A robotic mower of 11 kg is driven by two of these wheels, each on a gearmotor that gives 3 N m, and 6 N m at its peak. Take the middle of the tread as datum. The 12 mm shaft comes from inboard and ends 7.5 mm short of the datum; it has two flats 9 mm apart over its last 26.5 mm and an M5 thread in its end, for a screw with a 15 mm washer. The drive unit's housing reaches to 42.5 mm inboard. A soft tyre, 60 mm wide, will be moulded round the rim on a diameter of 178 mm. From outside, a cap 169 mm across is pushed in by hand; its foot lies 17 mm outboard, and a snap bead of 85.3 mm radius 22 mm outboard. Mud, sun and hose water are normal, and 40,000 wheels are made a year.

Torque enters through the two flats, so the hub decides the material. Its hole grips them over about 24 mm. At 6 N m the pressure at their edges is about 24 MPa, which PP-GF30 bears. Polypropylene also ignores water and bonds to a soft TPE tyre.

A 3.5 mm web joins the 19 mm hub to a rim 3 to 4 mm thick. Ten ribs stiffen it inboard. Ten more stand outboard up to the 17 mm level, where the cap's foot rests on them. The web closes over the shaft's end, so the M5 screw and its washer clamp the wheel from outside.

The rim falls away by 1° to both sides from its middle. The mould parts there, and the tyre later hides the seam and the gate. Five catches hold the cap's bead. Each has a window through the web below it, through which the core forms the undercut without a slide.

The part in CadQuery (millimetres):

```python
"""Drive wheel."""

import math
import cadquery as cq

WALL = 3.5
WHEEL_W = 60
WHEEL_Y = 178
RIM_R = 89
SHAFT_D, SHAFT_FLAT, SHAFT_END, SHAFT_SHOULDER = 12, 4.5, 170.5, 146  # two flats, 9 across
HUB_D, WEB_Z, WHEEL_RIBS = 19, -8, 10
CAP_R = 84.6
CAP_BEAD_Z = 22
CAP_FOOT = 17
CAP_CATCHES = 5


def slope(degrees):
    return math.tan(math.radians(degrees))


def pad(x0, x1, width, z0, z1, draft):
    """A drafted block that narrows from z0 toward z1; with a negative draft it widens."""
    inset = abs(z1 - z0) * slope(draft)
    return (
        cq.Workplane("XY", origin=((x0 + x1) / 2, 0, z0))
        .rect(x1 - x0, width)
        .workplane(offset=z1 - z0)
        .rect(x1 - x0 - 2 * inset, width - 2 * inset)
        .loft(ruled=True)
    )


def rib(x0, x1, z0, z1, thick=2.0, draft=0.6):
    """A rib from x0 to x1, rooted at z0."""
    return pad(x0, x1, thick, z0, z1, draft)


def around(body, count, start_angle=0):
    """Copies of a body, evenly turned about the wheel's axis."""
    return (
        cq.Workplane("XY")
        .polarArray(0, start_angle, 360, count)
        .eachpoint(lambda loc: body.val().moved(loc))
    )


def catch_windows():
    """The room under each catch for the cap, open through the web."""
    window = pad(CAP_R - 5, CAP_R + 1, 12, CAP_BEAD_Z + 0.5, -WHEEL_W / 2 - 1, draft=-0.7)
    return around(window, CAP_CATCHES, 9)


half, lean, bore = WHEEL_W / 2, slope(1), CAP_R + 0.9
hub_in, hub_out = SHAFT_SHOULDER - WHEEL_Y, WEB_Z + WALL

wheel = (
    cq.Workplane("XZ")
    .polyline([
        (RIM_R, 0), (RIM_R - half * lean, half), (bore + 0.6, half), (bore + 0.1, half - 1), (bore - 0.4, hub_out), (0, hub_out), (0, hub_in),
        (HUB_D / 2, hub_in), (HUB_D / 2 + 0.4, WEB_Z),
        (bore - 0.4, WEB_Z), (bore, -half), (RIM_R - half * lean, -half),
    ])
    .close()
    .revolve(360, (0, 0, 0), (0, 1, 0))
)

inner_rib = rib(HUB_D / 2 - 1, bore + 1, WEB_Z + 0.5, -half + 3, 2.6)
outer_rib = rib(20, bore + 1, hub_out - 0.5, CAP_FOOT, 2.6)
catch = (
    cq.Workplane("XZ")
    .polyline([
        (bore + 1, CAP_BEAD_Z), (CAP_R + 0.1, CAP_BEAD_Z), (CAP_R + 0.1, CAP_BEAD_Z + 1.5),
        (bore + 0.2, CAP_BEAD_Z + 4), (bore + 1, CAP_BEAD_Z + 4),
    ])
    .close()
    .extrude(4, both=True)
)
wheel = (
    wheel
    .union(around(inner_rib, WHEEL_RIBS))
    .union(around(outer_rib, WHEEL_RIBS, 180 / WHEEL_RIBS))
    .union(around(catch, CAP_CATCHES, 9))
    .cut(catch_windows())
)

# shaft socket with two flats, its lead-in and the screw hole
shaft_depth = SHAFT_END - WHEEL_Y - hub_in
socket = (
    cq.Workplane("XY", origin=(0, 0, hub_in))
    .circle((SHAFT_D + 0.1) / 2)
    .extrude(shaft_depth)
    .intersect(
        cq.Workplane("XY", origin=(0, 0, hub_in))
        .rect(2 * (SHAFT_FLAT + 0.05), 2 * SHAFT_D)
        .extrude(shaft_depth)
    )
)
lead_in = cq.Workplane(obj=cq.Solid.makeCone(
    (SHAFT_D + 1.3) / 2, (SHAFT_D + 1.3) / 2 - 0.8, 0.8, cq.Vector(0, 0, hub_in - 0.1), cq.Vector(0, 0, 1)
))
screw_hole = cq.Workplane("XY", origin=(0, 0, WEB_Z - 1)).circle(5.5 / 2).extrude(1 - WEB_Z)

result = wheel.cut(socket).cut(lead_in).cut(screw_hole)
```
